Gripping a 2 mm thick, 4 mm wide pin and passing 10 A to 1.0 mm² of copper strands is this contact's job; a connector has three, so 600,000 are needed a year. On the pin's axis, with depths from the connector's face, its pocket starts at 5.5 mm, is 4.2 mm wide and reaches 2.2 mm above and 2.5 mm below the axis; from 11.7 mm a 3.7 mm wide trough drops to 4.4 mm below, two prongs at 16.5 mm stop the contact's upper part, and the core enters at 21.4 mm, 3.6 mm below the axis. The pin must first touch between 5.65 and 7.2 mm deep and goes in up to 15 mm, and three contacts together must release at 10 to 50 N and take less than 60 N of push.

Spring and conductor in one piece calls for phosphor bronze: 0.5 mm strip, formed in a progressive die and tinned.

- **Arms:** two arms, 3.9 mm high, wipe the pin's broad faces. They flare at 5.8 mm and close to a 1.54 mm gap at 7.2 mm, so the pin meets them at 6.4 mm and spreads each by 0.23 mm.
- **Force:** an estimated 8 N an arm, still to be tested. Three contacts then release at 6 x 8 x 0.4 = 19 N. Plain bending at the root is 8 x 4.6 / (3.9 x 0.5² / 6) = 226 MPa. The corner is rounded to 1 mm because stress gathers there.
- **Box:** a U from 11.8 to 16.4 mm. Its front edge catches on the trough's step when a pin is withdrawn, and its rear edge meets the prongs on insertion.
- **Crimp:** both wings curl into the strands, 2.9 x 1.8 mm over 2.8 mm. A low neck, 1.8 mm long, keeps the crimping off the box.

The part in CadQuery (millimetres):

```python
"""Socket contact. As crimped: behind a low neck, which keeps the crimp off the box, both wings curl down into the strands and meet."""

import math

import cadquery as cq

WIRE_W = 1.9
WIRE_T = 0.46
WIRE_R = 0.22
STRIP_T, BEND_R, ROOT_R = 0.5, 1, 1
CHANNEL_W, THROAT, FLARE = 2.5, 1.45, 2.4
TIP_X, THROAT_X, ARM_X, BOX_X, BOX_END, BARREL_X, BARREL_END = 5.9, 7.1, 9.8, 11.8, 16.4, 18.2, 21
FLOOR_Z = -3.8
NECK_TOP = -1.6
ARM_LOW = -1.8
ARM_TOP = 2.1
CRIMP_H = 1.8
CURL_R = 0.8
ARM_LINE = [(x, (gap + STRIP_T) / 2) for x, gap in [(BOX_X, CHANNEL_W), (ARM_X, CHANNEL_W), (THROAT_X, THROAT), (TIP_X, FLARE)]]


def across(x, y=0, z=0):
    return cq.Workplane("YZ", origin=(x, y, z))


def channel(plane, width, top, radius=BEND_R):
    """Section of the contact: a U of that inside width, up to z = top."""
    inside, outside = width / 2, width / 2 + STRIP_T
    bottom = FLOOR_Z - STRIP_T
    x, z = inside - radius, FLOOR_Z + radius  # centre of the bend
    return (
        plane.moveTo(outside, top)
        .lineTo(outside, z)
        .tangentArcPoint((x, bottom), relative=False)
        .lineTo(-x, bottom)
        .tangentArcPoint((-outside, z), relative=False)
        .lineTo(-outside, top)
        .lineTo(-inside, top)
        .lineTo(-inside, z)
        .tangentArcPoint((-x, FLOOR_Z), relative=False)
        .lineTo(x, FLOOR_Z)
        .tangentArcPoint((inside, z), relative=False)
        .lineTo(inside, top)
        .close()
    )


def arm_side(distance):
    """Corners of one side of the arm, at that distance from ARM_LINE towards the pin."""
    points = [cq.Vector(x, y, 0) for x, y in ARM_LINE]
    runs = [(q - p).normalized() for p, q in zip(points, points[1:])]
    normals = [cq.Vector(-d.y, d.x, 0) for d in runs]
    before, after = normals[:1] + normals, normals + normals[-1:]
    return [p + (a + b) * (distance / (1 + a.dot(b))) for p, a, b in zip(points, before, after)]


def upright(point):
    """Selects the upright edge of the arm at that corner."""
    return cq.selectors.NearestToPointSelector((point.x, point.y, (ARM_LOW + ARM_TOP) / 2))


def contact_front():
    """Box and two spring arms. The pin spreads each arm by 0.23, which then presses with 8 N; three pins draw out at about 20 N."""
    front, back = arm_side(STRIP_T / 2), arm_side(-STRIP_T / 2)
    arm = (
        cq.Workplane("XY", origin=(0, 0, ARM_LOW))
        .polyline(front + back[::-1])
        .close()
        .extrude(ARM_TOP - ARM_LOW)
        .edges(upright(front[1]) + upright(back[2]))
        .fillet(BEND_R)
        .edges(upright(back[1]) + upright(front[2]))
        .fillet(BEND_R + STRIP_T)
    )
    box = channel(across(BOX_X - ROOT_R), CHANNEL_W, ARM_TOP).extrude(BOX_END - BOX_X + ROOT_R)
    root = (
        cq.Workplane("XZ")
        .center(BOX_X - 2 * ROOT_R, ARM_LOW - 2 * ROOT_R)
        .rect(4 * ROOT_R, 4 * ROOT_R)
        .extrude(CHANNEL_W, both=True)
        .edges("|Y")
        .fillet(ROOT_R)
    )
    return box.union(arm).union(arm.mirror("XZ")).cut(root)


neck = channel(across(BOX_END), CHANNEL_W, NECK_TOP).workplane(offset=BARREL_X - BOX_END)
neck = channel(neck, WIRE_W, NECK_TOP, WIRE_R).loft()

width, shoulder = WIRE_W + 2 * STRIP_T, CRIMP_H - CURL_R
curl_y = width / 2 - CURL_R
seam = shoulder + math.sqrt(CURL_R**2 - curl_y**2)  # where the two wings meet
barrel = (
    across(BARREL_X, 0, FLOOR_Z - STRIP_T)
    .moveTo(-width / 2, 0)
    .lineTo(width / 2, 0)
    .lineTo(width / 2, shoulder)
    .threePointArc((curl_y, CRIMP_H), (0, seam))
    .threePointArc((-curl_y, CRIMP_H), (-width / 2, shoulder))
    .close()
    .extrude(BARREL_END - BARREL_X)
    .edges("|X and <Z")
    .fillet(WIRE_R + STRIP_T)
)
wire = (
    across(BARREL_X, 0, FLOOR_Z + WIRE_T / 2)
    .rect(WIRE_W, WIRE_T)
    .extrude(BARREL_END - BARREL_X)
    .edges("|X")
    .fillet(WIRE_R)
)

result = contact_front().union(neck).union(barrel.cut(wire))
```
